In the six-pole DC isolator of a solar inverter, this part passes the 90° snap of a latch wheel on to six plastic rotors, and also the 5 N·m with which a hand shears a welded contact, when it may twist by no more than 2° over 72 mm. Measured along the axis from the start of the wheel's socket, the wheel grips it from 0 to 6.2 mm, the first rotor from 6.55 to 18.25 mm and the other five at 12 mm pitch, all at one angle and with 0.05 mm of play, while a cam hub at -0.2 mm and a fixed peg at 78.4 mm close the ends. Each rotor surrounds it with an insulating sleeve of 10.4 mm outside diameter that needs a wall of 0.9 mm; the housing is dry, the air outside is at -30 to 60 °C, and 20,000 are needed a year.

Twist and the sleeve's wall leave little choice of section. A plain 6 mm square bar couples the wheel to all six rotors without keys and holds them at one angle. At 5 N·m it sees 5,000 / (0.208 × 6³) = 111 MPa, which C45 bears, and twists by 5,000 × 72 / (0.141 × 6⁴ × 80,000) = 0.025 rad, or 1.4°. A 5 mm bar would twist by 2.9°. A 7 mm bar measures 9.5 mm over its rounded corners and would leave the sleeve less than 0.5 mm; the 6 mm bar measures 8.1 mm and leaves about 1 mm.

The length of 78 mm fills the wheel and reaches almost through the last rotor. It leaves 0.6 mm between cam hub and peg, so the shaft is never clamped endways.

Bright square bar already has the section, but from stock its corners are sharp: it measures 8.5 mm over them, and the sockets of wheel and rotors, whose corners are rounded by 0.5 mm, pass only 8.1 mm. The bar must therefore be ordered drawn with 0.5 mm corners; then it is only sawn, deburred and blackened against rust.

The part in FreeCAD (millimetres):

```python
"""Long pole shaft. Runs from the latch wheel through all rotors. A hand's 5 N m on a welded pole give 110 MPa in it, and twist it by 1.4 degrees at most."""

import FreeCAD as App
import Part
from FreeCAD import Vector

TIGHT_R = 0.5
SWITCH_POLES = (6, 4)
MECHANISM_H = 25
LID_T = 3
DISC_T = 3.2
END_PLAY = 0.2
WHEEL_Z, STACK_Z = MECHANISM_H - END_PLAY - DISC_T, MECHANISM_H + LID_T
DECK_H = 12
POLE_SHAFT = 6
SHAFT_LENGTHS = [poles * DECK_H + STACK_Z - WHEEL_Z - 2 * END_PLAY for poles in SWITCH_POLES]

length = SHAFT_LENGTHS[0]

shaft = Part.makeBox(POLE_SHAFT, POLE_SHAFT, length, Vector(-POLE_SHAFT / 2, -POLE_SHAFT / 2, 0))
upright_edges = [e for e in shaft.Edges if e.BoundBox.ZLength > length / 2]
shaft = shaft.makeFillet(TIGHT_R, upright_edges)

result = shaft
Part.show(result)
```
